- An ear for the ball-shaped head of a serving robot. It houses the loudspeaker through which the robot talks to seated guests.
- Datum: the ball's centre, along the ear's axis. The ball's radius is 152 mm, its wall 3 mm of ABS.
- Speaker: 50 mm across and 16 mm deep, sounding outwards; its leads come through a 10 mm hole in the ball, 12° above the axis.
- The ball has two locating holes of 6.5 mm, drilled towards its centre, 16° before and behind the axis.
- The ear may reach out to 200 mm.
- Drips must not collect on the speaker.
- Guests touch it; it is painted to match the head and must look grown on.
- 120 a year, no moulds.

A hollow shape with a speaker seat, pegs and a base that fits a ball would need a complicated mould. I print it in resin, whose fine surface sands and paints well.

Outside it is a blunt cone, 126 mm at the ball and 54 mm at the tip, ending at 184 mm. The speaker's rim seats at 169 mm, so its back ends 1 mm clear of the ball. In front of it stay 12 mm of air and a 3 mm end wall.

Sound leaves through three slots in the underside of the cone. They point down towards seated guests, and drips run past them.

The base is hollowed to the ball's radius plus a 0.2 mm bond line, with its thin edge blunted. That leaves a step of about 1 mm round the rim, so the ear is bedded on paintable sealant, which is smoothed to a cove of 20 mm radius between cone and ball before painting. Two pegs of 5 mm set the ear's position. They stand parallel to its axis while the holes point to the ball's centre, so the 1.5 mm of play is needed to get them in.

The part in CadQuery (millimetres):

```python
"""Ear, built about the ball's centre: z runs outwards along the ear's axis, x points up."""

import math
import cadquery as cq

WALL = 3
BOND = 0.2  # bond line between ball and ear, and the speaker's play all round in its seat
BLUNT = 1.2  # chamfer on the knife edges of printed pieces
SIDES = (-1, 1)  # the two pegs, one before and one behind the axis
HEAD_R = 152
EAR_BASE = 126
EAR_TIP = 54
EAR_OUT = 184
EAR_ROOT = math.sqrt(HEAD_R**2 - (EAR_BASE / 2) ** 2)
EAR_SEAT = 169
EAR_SOUND_Z = 174
EAR_SOUND = (6, 14)
EAR_SOUND_BEVEL = 1
EAR_PEG_ANGLE = 16
EAR_BOSS = 11
EAR_PEG = 5
EAR_PEG_L = 8
SPEAKER_D = 50  # outside diameter


def polar(radius, angle):
    return radius * math.cos(math.radians(angle)), radius * math.sin(math.radians(angle))


EAR_CONE = [(0, EAR_ROOT), (EAR_BASE / 2, EAR_ROOT), (EAR_TIP / 2, EAR_OUT), (0, EAR_OUT)]


def ear_section():
    return (
        cq.Sketch()
        .polygon(EAR_CONE + EAR_CONE[:1])
        .vertices(cq.selectors.NearestToPointSelector((EAR_TIP / 2, EAR_OUT, 0)))
        .fillet(2)
        .reset()
        .circle(HEAD_R + BOND, mode="s")
        .reset()
        .vertices(">X")
        .chamfer(1.5 * BLUNT)
        .reset()
    )


def turned(points):
    """A solid of revolution about z, from (diameter, z)."""
    return cq.Workplane("XZ").polyline([(d / 2, z) for d, z in points]).close().revolve(360, (0, 0, 0), (0, 1, 0))


base = EAR_ROOT
radius = lambda z: EAR_BASE / 2 + (EAR_TIP - EAR_BASE) / 2 * (z - base) / (EAR_OUT - base)
seat, low = SPEAKER_D / 2 + BOND, EAR_SEAT - 4

# for the speaker, between the bosses of two pegs
room = turned([(0, base), (2 * radius(base) - 14, base), (2 * radius(low) - 10, low), (2 * seat, low), (2 * seat, EAR_SEAT), (2 * seat - 6, EAR_SEAT), (2 * seat - 6, EAR_OUT - WALL), (0, EAR_OUT - WALL)])
boss = cq.Workplane("XY", origin=(0, 0, base)).circle(EAR_BOSS / 2).extrude(EAR_OUT - base)
for s in SIDES:
    room = room.cut(boss.rotate((0, 0, 0), (1, 0, 0), s * EAR_PEG_ANGLE))

ear = cq.Workplane("XZ").placeSketch(ear_section()).revolve(360, (0, 0, 0), (0, 1, 0)).cut(room)

# pegs locate it in the head's wall
peg = cq.Workplane("XY").circle(EAR_PEG / 2).extrude(EAR_PEG_L).edges("<Z").chamfer(0.5)
peg_z, peg_y = polar(HEAD_R - WALL / 2, EAR_PEG_ANGLE)
for s in SIDES:
    ear = ear.union(peg.translate((0, s * peg_y, peg_z - WALL)))

# sound slots underneath
slot = (
    cq.Workplane("XY", origin=(0, 0, EAR_SOUND_Z))
    .box(EAR_BASE, EAR_SOUND[1], EAR_SOUND[0], centered=(False, True, True))
    .edges("|X")
    .fillet(2.5)
)
for a in (135, 180, 225):
    ear = ear.cut(slot.rotate((0, 0, 0), (0, 0, 1), a))
flank = max(ear.faces("%CONE").vals(), key=lambda face: face.Area())
ear = ear.newObject([edge for mouth in flank.innerWires() for edge in mouth.Edges()]).chamfer(EAR_SOUND_BEVEL)

result = ear
```
